- The arm supplied with a micro servo; it pulls pushrods whose wire ends are just under 1 mm thick. Buyers want a choice of radii, up to 14 mm, and arms in more than one direction.
- Fits a spline of 21 straight teeth, 4.8 mm over the tips and 4.4 mm at the roots. From the arm's lower end, the spline's top is 3.1 mm up.
- A flat tower top lies 0.1 mm below, with a 4.96 mm bore round the spline. Under a push the spline can sink 0.15 mm, so the arm reaches the tower first.
- Held by a 2 x 5 mm screw, head 3.6 x 1.0 mm, into the spline's end.
- Pull at 14 mm: 10.5 N at stall, either way.
- Pushed on by hand with up to 30 N, which the tower should take. It should stay on before the screw is in.
- 1,000,000 a year, one with each servo.

A cross gives four directions from one moulding: two long arms with holes from 6 to 14 mm, and two short ones from 5 to 9 mm, all 2 mm apart. Nylon is tough enough for arms that get knocked.

The long arms are 1.5 mm thick and taper from 6.0 to 3.8 mm. At the hub's edge the pull bends them with 10.5 N x 10.4 mm, on a section 5.4 mm wide. That is about 15 MPa, well under nylon's 50 when moist.

The socket is 0.03 mm tight on the spline, so the horn stays on without its screw. A 6.0 mm collar at the lower end is wider than the tower's bore and lands on its top. It spreads the 30 N over nearly 8 mm², about 4 MPa.

The screw clamps a 0.8 mm web at the bottom of a 4.4 mm recess. The gate is at the tip of a short arm, away from the socket.

The part in FreeCAD (millimetres):

```python
"""Horn. Cross horn. Origin: middle of the socket's mouth."""

import math

import FreeCAD as App
import Part
from FreeCAD import Vector

DRAFT = 0.5
TOWER_TOP = 26.8
SEAT_PLAY = 0.1
LEAD_IN = 0.3
HORN_GRIP = 0.03
SPLINE_TEETH, SPLINE_D, SPLINE_ROOT_D, SPLINE_TOP = 21, 4.8, 4.4, 30.0
HORN_HUB_D, HORN_H, HORN_T, HORN_BOSS_H = 7.2, 4.7, 1.5, 0.3
HORN_COLLAR_D, HORN_COLLAR_H, HORN_Z = 6.0, 0.5, TOWER_TOP + SEAT_PLAY
HORN_SOCKET_DEPTH = SPLINE_TOP - HORN_Z
HORN_LONG, HORN_SHORT, HORN_ROOT_W, HORN_TIP_W = 14, 9, 6.0, 3.8  # the arms reach to their outer holes
HORN_HOLE_D, HORN_HOLE_PITCH, HORN_INNER_HOLE = 1.0, 2, 5
HORN_WEB, HORN_RECESS_D, HORN_CLEAR_D = 0.8, 4.4, 2.2


def lean(height):
    """How far a drafted face moves over this height."""
    return height * math.tan(math.radians(DRAFT))


def polar(radius, angle):
    return Vector(radius * math.cos(math.radians(angle)), radius * math.sin(math.radians(angle)), 0)


def drafted_round(diameter, z0, z1):
    """A round boss that has this diameter at z0 and narrows toward z1."""
    ends = diameter / 2, diameter / 2 - lean(abs(z1 - z0))
    return Part.makeCone(*(ends if z1 > z0 else ends[::-1]), abs(z1 - z0), Vector(0, 0, min(z0, z1)))


def mouth(diameter):
    """The lead-in of a shaped hole that goes up from the origin."""
    return Part.makeCone((diameter + LEAD_IN) / 2, (diameter - 3 * LEAD_IN) / 2, 2 * LEAD_IN)


def spline_outline(tight=0):
    """The micro servo spline: 21 straight serrations, 4.8 across; with tight, the socket that grips it."""
    step, tip, root = 360 / SPLINE_TEETH, (SPLINE_D - tight) / 2, (SPLINE_ROOT_D - tight) / 2
    tooth = [(root, -0.42), (tip, -0.1), (tip, 0.1), (root, 0.42)]
    points = [polar(r, (k + share) * step) for k in range(SPLINE_TEETH) for r, share in tooth]
    return Part.Face(Part.makePolygon(points + points[:1]))


root, tip = HORN_ROOT_W / 2, HORN_TIP_W / 2
z = HORN_H - HORN_T

edges = []
for way in (-1, 1):
    a, b = Vector(way * HORN_LONG, -way * tip, z), Vector(way * HORN_LONG, way * tip, z)
    edges += [
        Part.LineSegment(Vector(0, -way * root, z), a).toShape(),
        Part.Arc(a, Vector(way * (HORN_LONG + tip), 0, z), b).toShape(),
        Part.LineSegment(b, Vector(0, way * root, z)).toShape(),
    ]
long_arms = Part.Face(Part.Wire(edges)).extrude(Vector(0, 0, HORN_T))

a, b = Vector(tip, -HORN_SHORT, z), Vector(tip, HORN_SHORT, z)
c, d = Vector(-tip, HORN_SHORT, z), Vector(-tip, -HORN_SHORT, z)
slot = Part.Wire([
    Part.LineSegment(a, b).toShape(),
    Part.Arc(b, Vector(0, HORN_SHORT + tip, z), c).toShape(),
    Part.LineSegment(c, d).toShape(),
    Part.Arc(d, Vector(0, -HORN_SHORT - tip, z), a).toShape(),
])
short_arms = Part.Face(slot).extrude(Vector(0, 0, HORN_T))

arms = long_arms.fuse(short_arms).removeSplitter()
# the four upright edges where the arms cross
corners = [e for e in arms.Edges if math.hypot(e.CenterOfMass.x, e.CenterOfMass.y) < HORN_HUB_D / 2]
arms = arms.makeFillet(tip, corners)

horn = arms.multiFuse([
    drafted_round(HORN_HUB_D, HORN_H - HORN_T, HORN_COLLAR_H),
    drafted_round(HORN_COLLAR_D, HORN_COLLAR_H, 0),
    drafted_round(HORN_HUB_D, HORN_H, HORN_H + HORN_BOSS_H),
]).removeSplitter()

horn = horn.cut(spline_outline(HORN_GRIP).extrude(Vector(0, 0, HORN_SOCKET_DEPTH)))
horn = horn.cut(mouth(SPLINE_D))

top = HORN_H + HORN_BOSS_H
recess_floor = HORN_SOCKET_DEPTH + HORN_WEB
horn = horn.cut(Part.makeCylinder(HORN_CLEAR_D / 2, top))
horn = horn.cut(Part.makeCylinder(HORN_RECESS_D / 2, top - recess_floor, Vector(0, 0, recess_floor)))

holes = []
for reach, start in ((HORN_LONG, 0), (HORN_SHORT, 90)):
    for radius in range(reach, HORN_INNER_HOLE - 1, -HORN_HOLE_PITCH):
        for angle in (start, start + 180):
            holes.append(Part.makeCylinder(HORN_HOLE_D / 2, top, polar(radius, angle)))
horn = horn.cut(holes)

result = horn.removeSplitter()
Part.show(result)
```
